- It joins one finger of a robotic hand to the palm's edge; 12 a year.
- Datum: the knuckle pin's axis. x across, y to the back, z up.
- The palm's edge is 13 mm below and 10 mm thick, from y = -12.2 to -2.2. Neighbouring blocks follow at 25 mm pitch.
- The finger's hub is 10.8 mm wide and swings on a 2 mm pin that must slide in by hand. A slot in the finger, from x = -3.4 to 3.4, swings past whatever stands round the second pin.
- A second 2 mm pin at y = -3.7, z = -4.2 must be locked. It carries a push link lying between x = 0.9 and 3.1.
- A servo 12.2 mm wide, centred at x = -1.5, stands in the palm. It reaches up to z = -12.2. Its upper ear needs a 2 mm screw at z = -9.7, driven from the back.
- At stall in a fist, the knuckle pin pulls forward and up with about 70 N and the link pushes back with 63 N. The upward part, about 30 N, comes mostly from the finger's pushrod at x = 6.4.

Two lugs and a foot do the job. I print the block solid in PLA on its front face, so that every layer up to the foot's back holds both foot and lugs, and no layer joint runs across a lug's root. The last 5.3 mm, with the knuckle holes, are layers of the lugs alone; the pin's forward pull presses them onto the rest. The post juts out about 5 mm above the bed and needs support under it.

The lugs stand 11.4 mm apart, 0.3 mm clear of the hub on each side, and are 2 mm thick. The one at +x takes the most: 63 × 8.7 / 13.4 = 41 N forward, as the link lies 2 mm off the middle, and nearly all of the 30 N upward. About 7 mm below the pin the lug is 7.9 mm deep, and its middle lies 6.1 mm in front of the pin. (41 × 7 + 30 × 6.1) / 20.8 + 30 / 15.8 gives roughly 25 MPa, about half of what solid PLA bears along its layers. The knuckle holes are reamed in line to 2.01 mm.

A 2 mm lug alone is a poor grip for the locked pin, so a post 3.8 mm wide rises beside the link and holds it 0.2 mm from the load.

The foot is 24.8 mm wide and 3 mm thick, with a screw at each end outside the lugs. The servo's end is let into its underside. The ear screw lies just above the foot's top face, so a boss 2.8 mm high gives it plastic all round.

The part in FreeCAD (millimetres):

```python
"""Knuckle block. Two lugs on a foot that roofs the servo's window. The knuckle is the origin."""

import math
import FreeCAD as App
import Part
from FreeCAD import Vector

SIDE_PLAY = 0.3  # beside every link
PUSH_PLAY = 0.2  # between the locked pin's post and the push link
PIN_D = 2
PUSH_D = PIN_D + 0.01  # reamed in both lugs: the pin goes in by thumb, and the finger turns on it
LONG_GRIP = 16
SLIP_D = 2.1  # passes a 2 mm screw closely
PILOT_2 = 1.6  # for 2 mm tapping screws
EDGE_BREAK = 0.3
SERVO_L, SERVO_W = 22.8, 12.2
SERVO_EAR_PITCH = 27.8
SERVO_AXIS = 6.1  # from the nearer end
SERVO_MID = SERVO_AXIS - SERVO_L / 2
SERVO_EAR_HOLES = [SERVO_MID + side * SERVO_EAR_PITCH / 2 for side in (-1, 1)]
BAY_L, BAY_W = SERVO_L + 0.5, SERVO_W + 0.5
EAR_PILOT_DEPTH = 6
PALM_T = 10
KNUCKLE_Y = 7.2
KNUCKLE_RISE = 10  # over the foot of its block
BLOCK_W = 24.8
BLOCK_FOOT_T = 3
BLOCK_SCREW_X = 10.2
FINGER_SERVO_SHIFT, FINGER_SERVO_DROP = -1.5, 18.3  # its output from the knuckle
EAR_BOSS_H, EAR_BOSS_DEPTH = 2.8, EAR_PILOT_DEPTH + 1.5
FINGER_W, CHEEK_T = 10.8, 2
FORK_W = FINGER_W - 2 * CHEEK_T
TONGUE_W = FORK_W - 2 * SIDE_PLAY
LUG_T = 2
COUPLER_T = 2.2
OUTER_X = FINGER_W / 2 + SIDE_PLAY  # inner face of each lug
COUPLER_X = TONGUE_W / 2 - COUPLER_T
HEEL_X = COUPLER_X - PUSH_PLAY
LUG_R = 3.1
EYE_R = 2.3
LUG_BROW, LUG_CHIN_Z = ((-3, 0.2), 1.6), -7  # the lug's front corner, and where its back meets the palm's
ANCHOR_R, ANCHOR_ANGLE = 5.6, 229  # the locked pin that carries the push link (the coupler), in front of the knuckle and below it


def polar(radius, angle):
    """Vector in the YZ plane, its angle counted from +y towards +z."""
    a = math.radians(angle)
    return Vector(0, radius * math.cos(a), radius * math.sin(a))


def arc(center, radius, start, end):
    points = [center + polar(radius, angle) for angle in (start, (start + end) / 2, end)]
    return Part.Arc(*points).toShape()


def line(a, b):
    return Part.LineSegment(a, b).toShape()


def flanks(a, ra, b, rb):
    """Angles at which the straight flanks of a link touch the circles at its two knots."""
    way = b - a
    heading = math.degrees(math.atan2(way.z, way.y))
    spread = math.degrees(math.acos((ra - rb) / way.Length))
    return heading + spread, heading - spread


def bar(a, ra, b, rb):
    """Outline of a link through two knots, with straight flanks from one to the other."""
    left, right = flanks(a, ra, b, rb)
    return Part.Wire([
        arc(a, ra, left, right + 360),
        line(a + polar(ra, right), b + polar(rb, right)),
        arc(b, rb, right, left),
        line(b + polar(rb, left), a + polar(ra, left)),
    ])


def bay_outline(margin, z):
    x0, x1 = SERVO_MID - BAY_L / 2 - margin, SERVO_MID + BAY_L / 2 + margin
    y = BAY_W / 2 + margin
    return Part.makePolygon([Vector(x0, -y, z), Vector(x1, -y, z), Vector(x1, y, z), Vector(x0, y, z), Vector(x0, -y, z)])


def servo_bay(depth):
    """The room for a servo's case below its ears, with a lead-in at its mouth."""
    lead_in = Part.makeLoft([bay_outline(EDGE_BREAK, 0), bay_outline(0, -EDGE_BREAK)], True, True)
    room = Part.makeBox(BAY_L, BAY_W, depth, Vector(SERVO_MID - BAY_L / 2, -BAY_W / 2, -depth))
    return room.fuse(lead_in)


def pin_hole(face_x, d, at):
    """Hole along x at a point of the YZ plane, with a lead-in in the face where the pin enters."""
    start, inward = Vector(face_x, at.y, at.z), Vector(-face_x, 0, 0)
    hole = Part.makeCylinder(d / 2, LONG_GRIP + PIN_D, start, inward)
    return hole.fuse(Part.makeCone(d / 2 + EDGE_BREAK, d / 2, EDGE_BREAK, start, inward))


ANCHOR = polar(ANCHOR_R, ANCHOR_ANGLE)
BLOCK_SCREWS = [Vector(side * BLOCK_SCREW_X, -KNUCKLE_Y, -KNUCKLE_RISE) for side in (-1, 1)]
# the servo's length runs along z, its width along x, and its output points to +y
BLOCK_SERVO = App.Placement(
    Vector(FINGER_SERVO_SHIFT, PALM_T / 2 - KNUCKLE_Y, -FINGER_SERVO_DROP),
    App.Rotation(Vector(0, 0, 1), Vector(1, 0, 0), Vector(0, 1, 0)),
)

back, front, face = PALM_T / 2 - KNUCKLE_Y, -PALM_T / 2 - KNUCKLE_Y, OUTER_X + LUG_T
brow, brow_r = Vector(0, *LUG_BROW[0]), LUG_BROW[1]

foot = Part.makeBox(BLOCK_W, PALM_T, BLOCK_FOOT_T, Vector(-BLOCK_W / 2, front, -KNUCKLE_RISE - BLOCK_FOOT_T))
foot = foot.makeChamfer(EDGE_BREAK, [e for e in foot.Edges if e.BoundBox.YLength > PALM_T / 2])

# boss for the screw of the servo's upper ear
boss = Part.makeBox(2 * OUTER_X, EAR_BOSS_DEPTH, EAR_BOSS_H, Vector(-OUTER_X, back - EAR_BOSS_DEPTH, -KNUCKLE_RISE))

knuckle = Vector(0, 0, 0)
top = flanks(knuckle, LUG_R, brow, brow_r)[1]
corners = [
    brow + polar(brow_r, 145),
    Vector(0, front, -KNUCKLE_RISE),
    Vector(0, back, -KNUCKLE_RISE),
    Vector(0, back, LUG_CHIN_Z),
    polar(LUG_R, -45),
]
outline = Part.Wire(
    [
        arc(knuckle, LUG_R, -45, top),
        line(polar(LUG_R, top), brow + polar(brow_r, top)),
        arc(brow, brow_r, top, 145),
    ]
    + [line(a, b) for a, b in zip(corners, corners[1:])]
)
lug = Part.Face(outline).extrude(Vector(LUG_T, 0, 0))
lugs = [lug.translated(Vector(x, 0, 0)) for x in (-face, OUTER_X)]

# post that carries the anchor pin beside the coupler
post_foot = Vector(0, ANCHOR.y - EYE_R / 2, -KNUCKLE_RISE + EYE_R / 2)
post = Part.Face(bar(ANCHOR, EYE_R, post_foot, EYE_R)).extrude(Vector(TONGUE_W / 2 + HEEL_X, 0, 0))
post.translate(Vector(-TONGUE_W / 2, 0, 0))

block = foot.multiFuse([boss, post] + lugs).removeSplitter()

ear_hole = Part.makeCylinder(PILOT_2 / 2, EAR_PILOT_DEPTH, Vector(SERVO_EAR_HOLES[1], 0, 0), Vector(0, 0, -1))
for tool in (servo_bay(PALM_T), ear_hole):
    block = block.cut(tool.transformed(BLOCK_SERVO.toMatrix()))
for at in BLOCK_SCREWS:
    block = block.cut(Part.makeCylinder(SLIP_D / 2, BLOCK_FOOT_T, at, Vector(0, 0, -1)))
block = block.cut(pin_hole(face, PUSH_D, knuckle))
block = block.cut(pin_hole(-face, PIN_D, ANCHOR))

result = block.removeSplitter()
Part.show(result)
```
